- Socket under an armrest in which a hand grip's stem slides and turns, so that the therapist can set reach and lean.
- Datum: the rear of two steel plates that carry it; distances run forward.
- Plates: 4 thick, at 0 and 68, each with a round seat 28.2 wide.
- Stem: tube of 22 diameter. The grip's upright axis is at 333, or up to 40 further when drawn out; the stem's bend ends 33 behind it.
- A quick-release clamp grips 28 diameter over 15 mm and the stem over the next 7 mm.
- Two lugs that carry a plastic nose sit on its sides at 186.
- The patient pushes down on the grip with 500 N.
- 80 a year.

Clamp and stem ask for 28 outside and a sliding fit on 22. Drawn S235 tube of 28 × 3, its bore reamed from 22 to 22.2, gives both, and welds to the plates.

The front end is as far forward as the stem allows. The bend ends at 300 and the clamp needs 7, so I stop at 291. The rear end passes the rear plate by 4 for the weld: 297 mm in all.

The worst place is the front plate's face, 263 behind the grip: 500 × 263 = 132 N m. The section has 1,303 mm³, so 101 MPa against 235, or 116 with the grip drawn out by 40.

A closed tube wouldn't shrink onto the stem. A slit, 3 wide and 27.5 long, lets the clamp draw the mouth shut. It lies underneath.

The tube is sawn to length, reamed, and slit on the mill. Once it is welded in, powder coat finishes it, with the bore plugged: a coat of 0.08 all round would take 0.16 of the stem's 0.2 play, and could jam it.

CAD program (FreeCAD, mm):

```python
"""Grip sleeve. Origin: on its axis at the front end, 291 ahead of the rear plate; Z runs to the rear, and Y up."""

import FreeCAD as App
import Part
from FreeCAD import Vector

SLEEVE_D = 28
SLEEVE_YS = (-333, -36)  # front and rear end, from a zero 42 behind the rear plate; forward is negative
STEM_D = 22

SLEEVE_L, SLEEVE_BORE, SLEEVE_SLIT = SLEEVE_YS[1] - SLEEVE_YS[0], STEM_D + 0.2, (26, 3)


def make_grip_sleeve():
    tube = Part.makeCylinder(SLEEVE_D / 2, SLEEVE_L).cut(Part.makeCylinder(SLEEVE_BORE / 2, SLEEVE_L))

    end, width = SLEEVE_SLIT
    r, y = width / 2, -SLEEVE_D
    a, b = Vector(-r, y, -5), Vector(r, y, -5)
    c, d = Vector(r, y, end), Vector(-r, y, end)
    slot = Part.Wire([
        Part.LineSegment(a, b).toShape(),
        Part.LineSegment(b, c).toShape(),
        Part.Arc(c, Vector(0, y, end + r), d).toShape(),
        Part.LineSegment(d, a).toShape(),
    ])
    return tube.cut(Part.Face(slot).extrude(Vector(0, SLEEVE_D, 0)))  # the collar draws this slit shut


result = make_grip_sleeve()
Part.show(result)
```
